A robot's column stands on a steel deck and must come off for repair and go back to the same place. This part joins the two. Datum: column axis on the deck's top face; sizes in mm.

- On top: four steel box posts, 40 × 40, centred at (±60, ±60), welded on.
- Below: M10 threads in the deck at (±96, ±60), for screws 25 long with 16 mm heads; the threads go right through the deck, which is 12 thick. 8 mm dowels, ground to m6, stand 10 proud of the deck at (±96, 0).
- An M5 × 10 earth screw at (-96, -96), with 1.6 of lug and washer under its head. The column is painted.
- The arm pulls sideways with 220 N, 861 above the deck.
- One per machine, 100 a year.

Posts that are welded on call for weldable steel, so this is a laser-cut S235 plate, 220 × 220 × 12 mm with 20 mm corners.

The pull gives 220 × 0.861 = 190 N m. In the weaker direction the far edge is 170 mm from the screws, and each of two screws sees about 560 N. They sit 16 mm outside the posts, so the plate bends with 9 N m. Over a 40 mm strip that is about 9 MPa. At 12 mm thickness the 25 mm screws also use the deck's whole thread.

The 16 mm screw heads clear the posts by 8 mm. Their holes are 11 mm and would let the column shift by half a millimetre, so the dowels fix its place in two 8.05 mm holes. These are drilled and reamed once the posts are on, because welding pulls the plate. At 8.00 mm they would jam on the dowels, which measure 8.006 to 8.015 mm. At 8.05 mm they have 0.035 to 0.044 mm of play, so the column lifts off and still goes back to within about 0.04 mm. The play must also take up any difference between the holes' distance and the dowels'. The holes are therefore held to 192 ± 0.015 mm apart, and the deck's designer is asked for the same on the dowels: together that is 0.03 mm at worst, within the least play of 0.035 mm. The M5 earth thread goes through the plate in a free corner. The thread and the lug's seat round it are masked when the column is painted, because paint under the lug would spoil the earth. The two dowel holes are masked too: a coat of only 0.03 mm on their walls would take up all their play, and the column would not go back on.

The model, in build123d:

```python
"""Column foot. The column axis is x = y = 0, and the deck's top face is z = 155."""

import math
from typing import NamedTuple
from build123d import *

Z = Vector(0, 0, 1)
WAIST_Z = 655  # output face of the waist gear
DECK_Z, PLATE_T = 155, 12
COLUMN_FOOT = 220
COLUMN_HEAD_T = 11.5
OUTPUT_Z = 19
MOUNT_Z = -30
COLUMN_Z = WAIST_Z - OUTPUT_Z + MOUNT_Z
PITCH = {2: 0.4, 2.5: 0.45, 3: 0.5, 4: 0.7, 5: 0.8, 6: 1, 8: 1.25, 10: 1.5, 16: 2}
CLEARANCE = {2: 2.4, 2.5: 2.9, 3: 3.4, 3.5: 3.9, 4: 4.5, 5: 5.5, 6: 6.6, 8: 9, 10: 11}
CAP, BUTTON, SUNK, TAPPING = "ISO4762", "ISO7380", "ISO10642", "TAPPING"
HEADS = {CAP: {2: 3.8, 2.5: 4.5, 3: 5.5, 4: 7, 5: 8.5, 6: 10, 8: 13, 10: 16}, BUTTON: {3: 5.7, 4: 7.6, 5: 9.5}, SUNK: {3: 6.72}, TAPPING: {3.5: 6.6}}
TAPPING_PILOT = 2.8


class Screws(NamedTuple):
    """A set of like screws. at: where they enter the threaded piece; way: toward their heads; grip: what they clamp."""
    kind: str
    d: float
    length: float
    grip: float
    way: Vector
    at: list

    def moved(self, frame):
        return self._replace(way=heading(frame, self.way), at=[point(frame, p) for p in self.at])


def point(frame, p):
    return (frame * Pos(Vector(p))).position


def heading(frame, way):
    return point(frame, way) - frame.position


def corners(x, y, z=0):
    return [(i * x, j * y, z) for i in (-1, 1) for j in (-1, 1)]


COLUMN_SCREWS = Screws(CAP, 10, 25, PLATE_T, Z, corners(96, 60, DECK_Z))
COLUMN_DOWELS = [(-96, 0, DECK_Z), (96, 0, DECK_Z)]
COLUMN_DOWEL_PLAY = 0.05  # oversize of the holes that lift off the deck's m6 dowels
LUG_T, LOCK_WASHER_T = 1, 0.6
EARTH_SCREW = Screws(CAP, 5, 10, LUG_T + LOCK_WASHER_T, Z, [(-96, -96, DECK_Z + PLATE_T)])


def outline(places, plane=Plane.XY):
    """A sketch through corners (u, v) or (u, v, radius)."""
    with BuildSketch() as sketch:
        with BuildLine():
            Polyline([c[:2] for c in places], close=True)
        make_face()
        for u, v, *radius in places:
            if radius:
                fillet(sketch.vertices().sort_by_distance((u, v, 0))[0], radius[0])
    face = sketch.sketch.face()
    return plane * (face if face.normal_at().Z > 0 else -face)


def prism(places, plane, start, end):
    return Solid.extrude(outline(places, plane.offset(start)), plane.z_dir * (end - start))


def slab(length, width, radius, start, end):
    return prism([(i * length / 2, j * width / 2, radius) for i, j in ((-1, -1), (1, -1), (1, 1), (-1, 1))], Plane.XY, start, end)


def rod(at, way, d, start, end):
    """A cylinder on the line through at, from start to end along way."""
    return Solid.make_cylinder(d / 2, end - start, Plane(Vector(at) + way * start, z_dir=way))


def half_section(steps):
    """The sketch of a round piece from its corners (diameter, z) or (diameter, z, chamfer)."""
    places, turns = [], [Vector(d / 2, z) for d, z, *_ in steps]
    for k, (step, here) in enumerate(zip(steps, turns)):
        ends = [here + (near - here).normalized() * step[2] for near in (turns[k - 1], turns[(k + 1) % len(turns)])] if len(step) > 2 else [here]
        places += [(p.X, p.Y) for p in ends]
    return outline(places, Plane.XZ)


def turned(steps):
    return Solid.revolve(half_section(steps), 360, Axis.Z)


def cut(*solids):
    for solid in solids:
        add(solid, mode=Mode.SUBTRACT)


def drilled(at, way, d, depth, wider=None):
    """A blind hole against way, with its drill point; wider: the diameter and depth to which it is tapped or reamed."""
    first = [(wider[0], 0), (wider[0], -wider[1]), (d, -wider[1])] if wider else [(d, 0)]
    return Plane(at, z_dir=way) * turned([(0, 0), *first, (d, -depth), (0, -depth - 0.3 * d)])


def thread_depth(screws):
    return math.ceil(screws.length - screws.grip + 1.5 * PITCH.get(screws.d, 1))


def tapped_holes(screws, through=None):
    if screws.kind == TAPPING:
        cut([rod(p, screws.way, TAPPING_PILOT, -thread_depth(screws), 0) for p in screws.at])
    elif through:
        cut([rod(p, screws.way, screws.d, -through, 0) for p in screws.at])
    else:
        pitch, depth = PITCH[screws.d], thread_depth(screws)
        cut([drilled(p, screws.way, screws.d - pitch, depth + 3 * pitch, (screws.d, depth)) for p in screws.at])


def clearance_holes(screws, sunk=0):
    """sunk: depth of the counterbore for the head."""
    head, hole = HEADS[screws.kind][screws.d], CLEARANCE[screws.d]
    cut([rod(p, screws.way, hole, 0, screws.grip) for p in screws.at])
    if sunk:
        cut([rod(p, screws.way, math.ceil(head + 0.5), screws.grip, screws.grip + sunk) for p in screws.at])
    if screws.kind == SUNK:
        cut([Solid.make_cone(head / 2, hole / 2, (head - hole) / 2, Plane(Vector(p) + screws.way * screws.grip, z_dir=-screws.way)) for p in screws.at])


POST_ENDS = (DECK_Z + PLATE_T, COLUMN_Z - PLATE_T - COLUMN_HEAD_T)

with BuildPart() as foot:
    add(slab(COLUMN_FOOT, COLUMN_FOOT, 20, DECK_Z, POST_ENDS[0]))
    clearance_holes(COLUMN_SCREWS)
    # Masked for painting: the earth thread with its lug's seat, and both dowel holes.
    tapped_holes(EARTH_SCREW, PLATE_T)
    cut([rod(at, Z, 8 + COLUMN_DOWEL_PLAY, 0, PLATE_T) for at in COLUMN_DOWELS])  # drilled and reamed after welding, 192 +-0.015 apart

result = foot.part
```
